Each jaw of an underwater claw consists of two identical fingers side by side. Design that finger, for both jaws.

Datum: its pivot, with the jaw shut and x pointing forward. The claw's centre line runs 36 mm to the side.
- **Pivot:** a supplied bush 12 × 14 × 8 mm.
- **Drive:** a 10 mm cross pin moves along the centre line from 13 mm behind the pivot (shut) to 13 mm ahead (open), and swings the jaw 40°.
- **Grip:** a 19 mm round bar, 74 mm ahead on the centre line, must lock between the jaws. Tips must open at least 130 mm.
- **Twin finger:** joined by two 14 mm round distance pieces with M6 threads, at 36 and 94 mm ahead, 1 and 22 mm toward the centre line.
- **Width:** 8.6 mm is free for each finger.

Closing torque reaches 62 N m a finger. Seawater; 32 a year.

All the shape lies in one plane, so I cut the finger by laser from 8 mm 316 plate. That leaves about 0.6 mm to its neighbours and matches the bush. The pivot hole is cut 0.5 mm small and reamed to 14 H7, since a laser's edge is too rough and tapered to hold the bush. No tool is needed, and one outline serves left and right. Only the outer face is countersunk. Countersinks on both faces would make every finger the same, but they are 13.4 mm wide, so the 14 mm distance pieces would bear on a rim of at most 0.3 mm, which the screws would crush. The inner face stays flat round its 6.6 mm holes and gives them a ring over 3 mm wide. The two fingers of a jaw therefore differ in this alone: 16 a year are countersunk from the side that the program shows, and 16 from the other.

- **Length:** the tips lie 104 mm ahead. Swung by 40° they stand 75.7 mm from the centre line, so the claw opens 151 mm.
- **Drive slot:** 10.2 mm wide, in a short arm. It stands square to the pin's path at half stroke, so the leverage is alike at both ends.
- **Notch:** 19.2 mm across, centred 1 mm beyond the centre line. The jaws therefore close on the bar before they touch each other.
- **Teeth:** 3 mm deep, ahead of the notch, for rough objects.

At the pivot hole 62 N m gives about 53 MPa. The finger is blackened.

The part in OpenSCAD (millimetres):

```openscad
// Finger.

$fn = 96;
eps = 0.01;

SUNK_HEAD = 2.24;  // ISO 10642: head over shank
FINGER_PIVOT = [36, 183];
FINGER_L = 104;
FINGER_T = 8;
FINGER_PIN_D = 12;
JAW_SWING = 40;
FINGER_BUSH = [FINGER_PIN_D, 14, FINGER_T];
HANDLE_D = 19;
HANDLE_NOTCH = [74, -37];  // the notch takes the bar of an ISO 13628-8 T handle, and the outer ties its stem
FINGER_TIES = [[36, -1], [94, -22]];
CROSS_PIN_D = 10;
TIE_M = 6;
TIE_CLEAR_D = 6.6;  // ISO 273 medium clearance

// Drawn shut, pivot at the origin, x along the tool. The slot stands square to the cross pin's path at half stroke.
reach = FINGER_PIVOT[0];
slot = -90 - JAW_SWING / 2;
teeth = [for (k = [4:-1:0]) [FINGER_L - 5 * k, 0.5 - reach + 3 * (k % 2)]];

function polar(radius, angle) = radius * [cos(angle), sin(angle)];
function xy(c) = [c[0], c[1]];
function unit(v) = v / norm(v);

// The arc of radius r that rounds corner p between its neighbours a and b.
function arc(a, p, b, r, steps = 24) =
    let (
        u = unit(a - p),
        v = unit(b - p),
        half = acos(u * v) / 2,
        centre = p + unit(u + v) * r / sin(half),
        from = p + u * r / tan(half) - centre,
        start = atan2(from[1], from[0]),
        turn = sign(cross(-u, v)) * (180 - 2 * half)
    )
    [for (i = [0:steps]) centre + polar(r, start + turn * i / steps)];

// A polygon; a third number rounds its corner.
module outline(corners) {
    n = len(corners);
    polygon([
        for (i = [0:n - 1])
            let (c = corners[i])
            for (p = len(c) > 2
                    ? arc(xy(corners[(i + n - 1) % n]), xy(c), xy(corners[(i + 1) % n]), c[2])
                    : [c])
                p
    ]);
}

// A through hole up from z = 0, countersunk at its mouth.
module sunk_hole(d, depth, sink) {
    rotate_extrude()
        polygon([
            [0, -eps],
            [sink / 2 + eps, -eps],
            [d / 2, (sink - d) / 2],
            [d / 2, depth + eps],
            [0, depth + eps]
        ]);
}

module profile() {
    difference() {
        union() {
            outline(concat(
                [[0, 15], [0, -15], [55, -13, 8], [60, 0.5 - reach]],
                teeth,
                [[FINGER_L + 1, -15, 8], [58, 11, 50]]
            ));
            hull() {
                circle(r = 16);
                translate(polar(reach + 1, slot)) circle(r = 11);
            }
        }
        translate(HANDLE_NOTCH) circle(r = HANDLE_D / 2 + 0.1);
        hull()
            for (s = [-1, 1])
                translate(polar(reach + 1.2 + s * 3.4 / 2, slot))
                    circle(d = CROSS_PIN_D + 0.2);
        circle(d = FINGER_BUSH[1]);
    }
}

module finger() {
    difference() {
        linear_extrude(height = FINGER_T) profile();
        // The inner face, z = 0, stays flat for the distance pieces; the jaw's other finger is countersunk from z = 0 instead
        for (p = FINGER_TIES)
            translate([p[0], p[1], FINGER_T])
                rotate([180, 0, 0])
                    sunk_hole(TIE_CLEAR_D, FINGER_T, SUNK_HEAD * TIE_M);
    }
}

finger();
```
